When a polishing head is lifted off its pad with the air still on, its lower half drops until two blocks catch it. Design that block. Each takes 750 N.

Heights are from the block's seat, a pocket floor on the lower half. The seat runs from 82.5 to 106 mm radius, 30° wide, with two M4 threads at 95.5 mm, 9° either side of the middle. The pocket's walls stand 0.3 mm outside that outline, and its corners have a 2.8 mm radius. The upper half offers a ledge from 70 to 74.5 mm radius, which must meet the block at height 16. Below the ledge its wall is at 74.5 mm.

Between wall and seat a rubber fold rises to 3 mm. From height 6 up, a cover occupies everything beyond 88 mm radius, and its opening is 32° wide. The cover is held down by one M4 screw at 95.5 mm, in the middle of the block. Slurry and rinse water reach it. 800 a year.

The load arrives about 12 mm inside the wall that must carry it, so bending rules. The block is a foot on the seat, a riser inside the cover's opening and a nose over the ledge.

The riser's outside is at 86.3 mm radius and the foot begins at 82.5, so just above the foot the wall is 3.8 mm thick and about 44 mm wide. There 750 N bends it with 82 MPa, and the pull adds 4. That is under half the yield of 316L, which also stands the slurry once passivated. Aluminium would need a coating on a face that gets knocked.

Under the riser an arch, 8 mm high, leaves the rubber fold 5 mm of air. The nose is 4 mm thick and reaches in to 71 mm.

Everything can be seen from above or below, so it is milled from bar in two set-ups, then tumbled. The foot has two countersunk holes and the cover's M4 thread.

The model, in OpenSCAD:

```openscad
// Stop block.

$fn = 96;
eps = 0.01;

// M4 screws: clearance and countersink diameters
CLEAR = 4.5;
SINK = 9;

WEAR_T = 4.8;
GLUE = 0.2;
BACKING_T = 11;
EDGE_T = 5;
BASE_T = 24;
CLAMP_T = 16;
COVER_T = 6;
BACKING_Z = WEAR_T + GLUE;
EDGE_Z = BACKING_Z + BACKING_T;
BASE_Z = EDGE_Z + EDGE_T;
CLAMP_Z = BASE_Z + BASE_T;
COVER_Z = CLAMP_Z + CLAMP_T;
DECK_Z = COVER_Z + COVER_T;
STROKE = 7;
RELIEF_R = 70;
RELIEF_DEPTH = 3;
CHAMBER_R = 82.5;
CLAMP_R = 110;
NOSE_R = 71;
CREST_R = 79.3;
BLOCK_R = 86.3;
BLOCK_ARC = 30;
BLOCK_PROUD = 8;
NOSE_CHAMFER = 2.5;
RISER_R = 77;
BLOCK_FOOT_R = 106;
BLOCK_FOOT_T = 6;
ARCH_H = 8;
BLOCK_Z = COVER_Z - BLOCK_FOOT_T;
BLOCK_H = DECK_Z + BLOCK_PROUD - BLOCK_Z;
NOSE_H = DECK_Z - RELIEF_DEPTH + STROKE - BLOCK_Z;
COVER_SCREW_R = 95.5;
COVER_SCREWS = [polar(COVER_SCREW_R, 90)];
BLOCK_SCREWS = [for (a = [-9, 9]) polar(COVER_SCREW_R, 90 + a)];

function polar(r, angle) = [r * cos(angle), r * sin(angle)];

// Points on an arc about +y, from -half to half degrees
function arc(r, half, n = 40) = [for (k = [-n:n]) polar(r, 90 + half * k / n)];

// Half the block's angle at radius r, less the chamfer's length along the arc
function chamfered_half(r) = BLOCK_ARC / 2 - NOSE_CHAMFER / r * 180 / PI;

module turned(corners) {
    rotate_extrude($fn = 720)
        polygon(corners);
}

// Holes upward from height z
module holes(points, d, z, depth) {
    for (p = points)
        translate([p[0], p[1], z - eps])
            cylinder(d = d, h = depth + 2 * eps);
}

// Through holes with a 90 degree countersink at height z
module countersunk(points, z) {
    for (p = points)
        translate([p[0], p[1], 0]) {
            translate([0, 0, -eps])
                cylinder(d = CLEAR, h = z + 2 * eps);
            translate([0, 0, z - SINK / 2])
                cylinder(r1 = 0, r2 = SINK / 2 + eps, h = SINK / 2 + eps);
        }
}

module block_outline() {
    left = 90 + BLOCK_ARC / 2;
    right = 90 - BLOCK_ARC / 2;
    inner = arc(NOSE_R, chamfered_half(NOSE_R));
    polygon(concat(
        arc(BLOCK_FOOT_R, chamfered_half(BLOCK_FOOT_R)),
        [polar(BLOCK_FOOT_R - NOSE_CHAMFER, left), polar(NOSE_R + NOSE_CHAMFER, left)],
        [for (i = [len(inner) - 1:-1:0]) inner[i]],
        [polar(NOSE_R + NOSE_CHAMFER, right), polar(BLOCK_FOOT_R - NOSE_CHAMFER, right)]
    ));
}

// Lands on the housing's ledge at the end of the stroke
module block() {
    difference() {
        intersection() {
            linear_extrude(BLOCK_H)
                block_outline();
            turned([
                [CHAMBER_R, 0], [CLAMP_R, 0], [CLAMP_R, BLOCK_FOOT_T],
                [BLOCK_R, BLOCK_FOOT_T], [BLOCK_R, BLOCK_H - BLOCK_R + CREST_R],
                [CREST_R, BLOCK_H], [RELIEF_R, BLOCK_H], [RELIEF_R, NOSE_H],
                [RISER_R, NOSE_H], [RISER_R, ARCH_H], [CHAMBER_R, ARCH_H]
            ]);
        }
        countersunk(BLOCK_SCREWS, BLOCK_FOOT_T);
        holes(COVER_SCREWS, 4, 0, BLOCK_FOOT_T);
    }
}

block();
```
